- Purpose: presses a robot's battery forward against a fixed wall, so that it cannot rattle, and comes off when the battery is changed.
- Datum: foot of the battery's rear face, on the base plate; y to the rear, z up.
- The battery is 216 wide. Its length varies by up to 3 mm either way.
- Its handle stands out 40 to the rear, between z = 73 and 89.
- A foam pad, 110 x 28 and 6 thick, goes between battery and stop, centred at z = 23. It should be squeezed to 4.5.
- The base plate has M5 threads at x = ±45, y = 23.5.
- Load: 39 N to the rear in a hard stop.
- Yearly need: 100. Indoors, dry.

This is an angle bracket with some travel. I cut it from 3 mm steel DC01, bend it once and zinc-plate it.

The upright is 120 wide, which carries the whole pad, and 40 high, which stays well under the handle at 73. Its face stands 4.5 behind the battery, so the pad is squeezed by a quarter.

The foot runs 32 to the rear. Its two slots are 5.5 wide and give the M5 screws 6 mm of travel. That takes up the battery's 3 mm either way while the squeeze stays the same: the fitter holds a 4.5 mm strip at each end of the pad, where the upright reaches 5 past it, pushes the stop forward until both strips touch battery and upright, tightens, and pulls the strips out.

The 39 N acts 23 mm above the plate and bends the upright's root at 39 x 23 / (120 x 3² / 6) = 5 MPa. The stop therefore barely gives, and the pad does the springing.

CAD program (build123d, mm):

```python
"""Battery stop. Its slots take up the length of the battery at hand.

Here x points to the rear and y across; x = 0 is the face that takes the pad, 4.5 behind the battery, and z = 0 is the base plate's top.
"""

import math
from build123d import *

SHEET_T = 1.5
FOOT_L = 20
STOP_W, STOP_H, STOP_T, STOP_FOOT, STOP_SCREW, STOP_SLOT, STOP_SCREWS = 120, 40, 3, 32, 19, 6, (-45, 45)
CLEARANCE = {3: 3.4, 4: 4.5, 5: 5.5, 6: 6.6, 8: 9}


def folded(line, t=SHEET_T):
    """The section, in (x, z), of a sheet that is bent at each corner of its middle line."""
    points = [Vector(p) for p in line]
    ways = [(b - a).normalized() for a, b in zip(points, points[1:])]
    sides = [Vector(-w.Y, w.X) for w in ways]
    shifts = [side * t / 2 for side in (sides[0], *((a + b) / (1 + a.dot(b)) for a, b in zip(sides, sides[1:])), sides[-1])]
    with BuildSketch(Plane.XZ) as section:
        with BuildLine():
            Polyline(*(p + s for p, s in zip(points, shifts)), *(p - s for p, s in zip(points[::-1], shifts[::-1])), close=True)
        make_face()
        for k in range(1, len(points) - 1):
            inward = shifts[k] * math.copysign(1, ways[k - 1].cross(ways[k]).Z)
            fillet(section.vertices().sort_by_distance(points[k] - inward)[0], 2 * t)
            fillet(section.vertices().sort_by_distance(points[k] + inward)[0], t)
    return section.sketch


def angle(height, foot=FOOT_L, t=SHEET_T):
    """The middle line of an upright whose back is at x = 0, with its foot toward +x."""
    return [(t / 2, height), (t / 2, t / 2), (foot, t / 2)]


STOP_LINE = angle(STOP_H, STOP_FOOT, STOP_T)

with BuildPart() as part:
    extrude(folded(STOP_LINE, STOP_T), amount=STOP_W / 2, both=True)
    with BuildSketch():
        with Locations(*[(STOP_SCREW, y) for y in STOP_SCREWS]):
            SlotCenterToCenter(STOP_SLOT, CLEARANCE[5])
    extrude(amount=STOP_T, mode=Mode.SUBTRACT)

result = part.part
```
